The moving end of a drag chain is 182 mm wide and must be held above a track's table. Take the table's front edge, its top and the chain's centre line as datum. The chain's end bracket sits at a height of 111.4 mm, with M5 screws at x ±55, y 161 and 186, and hinges at y 116, 143 mm up. It pulls forward with up to 200 N and presses down with 100 N. The table has M8 threads at x ±52 and ±72, y 248. Hoses dive through the table in a rubber sleeve, 66 x 28 mm, centred at y 256, and a hood begins at y 274. One is needed for each of sixty tracks a year.

The chain pulls the arm forward, so I put the foot behind the upright, where its screws hold it down. With the shelf reaching forward, that makes a Z, laser cut and folded from 4.76 mm S235 to the chain's width of 182 mm.

The upright stands at y 218, the shelf reaches 68 mm forward under the bracket, and the foot 48 mm back, 8 mm short of the hood. A notch 71.5 mm wide in the foot clears the hoses' sleeve and leaves a tab with two screws on each side.

Pull and weight together bring about 39 N m to the foot. Beside the notch 110 mm of width is left, which makes 94 MPa at most. The shelf's holes are drilled after folding.

The model, in OpenSCAD:

```openscad
// Chain arm. Its y counts from the upright's front face, 218 behind the table's front edge.

$fn = 96;
eps = 0.01;

CLEAR_5 = 5.5;  // clearance holes
CLEAR_8 = 9;
THIN = 1.9;
SHEET = 3.04;
THICK = 4.76;
CROSS_TOP = 88.9;
SEAT_Z = 172;
BLOCK_H = 45;
TREAD_H = 1;
DECK_Z = CROSS_TOP + SHEET + TREAD_H;
GUIDE_T = 3.42;
LINK_P = 67;
LINK_H = 64;
LINK_W = 182;
LINK_TURN = 30;
BEND_PINS = 6;
CHAIN_Y = 3310;
LOWER_LINKS = 19;
UPPER_LINKS = 37;
CHAIN_Z = DECK_Z + GUIDE_T + LINK_H / 2;
CHAIN_END_HOLES = [for (x = [-55, 55], y = [45, 70]) [x, y]];
TABLE_Y = 4400;
TABLE_T = 18;
TABLE_Z = SEAT_Z + BLOCK_H + TABLE_T;
WAY_D = 24;
ARM_Y = 218;
ARM_FOOT = 48;
ARM_TOP = 68;
ARM_HOLES = [for (x = [-72, -52, 52, 72]) [x, 30]];
HOSE_WAY_L = 62;

// The heading of the link that starts at a pin, counted from the chain's fixed end.
function heading(pin) = 180 - LINK_TURN * min(max(pin - LOWER_LINKS + 1, 0), BEND_PINS);

function sum(v) = v * [for (i = v) 1];

LINKS = [for (k = [0 : LOWER_LINKS + BEND_PINS + UPPER_LINKS - 2]) heading(k)];

// the chain's last pin, on the carriage
TOW_Y = CHAIN_Y + LINK_P * sum([for (a = LINKS) cos(a)]) - TABLE_Y;
TOW_Z = CHAIN_Z + LINK_P * sum([for (a = LINKS) sin(a)]) - TABLE_Z;
ARM_H = TOW_Z - LINK_H / 2;
ARM_BOLTS = [for (p = CHAIN_END_HOLES) p + [0, TOW_Y - ARM_Y]];

// A quarter bend as points, from angle a to angle b.
function arc(centre, r, a, b, steps = $fn / 4) =
    [for (i = [0 : steps]) let (t = a + (b - a) * i / steps) centre + r * [cos(t), sin(t)]];

// The section of the folded sheet: top, upright and foot.
module folded(t) {
    top_bend = [-t, ARM_H - 2 * t];
    foot_bend = [2 * t, 2 * t];
    polygon(concat(
        [[-ARM_TOP, ARM_H - t]],
        arc(top_bend, t, 90, 0),
        arc(foot_bend, 2 * t, 180, 270),
        [[ARM_FOOT, 0], [ARM_FOOT, t]],
        arc(foot_bend, t, 270, 180),
        arc(top_bend, 2 * t, 0, 90),
        [[-ARM_TOP, ARM_H]]
    ));
}

// Holes through a sheet whose underside is at z.
module holes(points, d, z) {
    for (p = points)
        translate([p.x, p.y, z - eps])
            cylinder(d = d, h = THICK + 2 * eps);
}

module hose_way() {
    translate([0, ARM_FOOT, -eps])
        linear_extrude(THICK + 2 * eps)
            offset(r = THICK)
                square([HOSE_WAY_L, 2 * (WAY_D + THIN - THICK)], center = true);
}

module arm() {
    difference() {
        rotate([90, 0, 90])
            linear_extrude(LINK_W, center = true)
                folded(THICK);
        hose_way();
        holes(ARM_HOLES, CLEAR_8, 0);
        holes(ARM_BOLTS, CLEAR_5, ARM_H - THICK);
    }
}

arm();
```
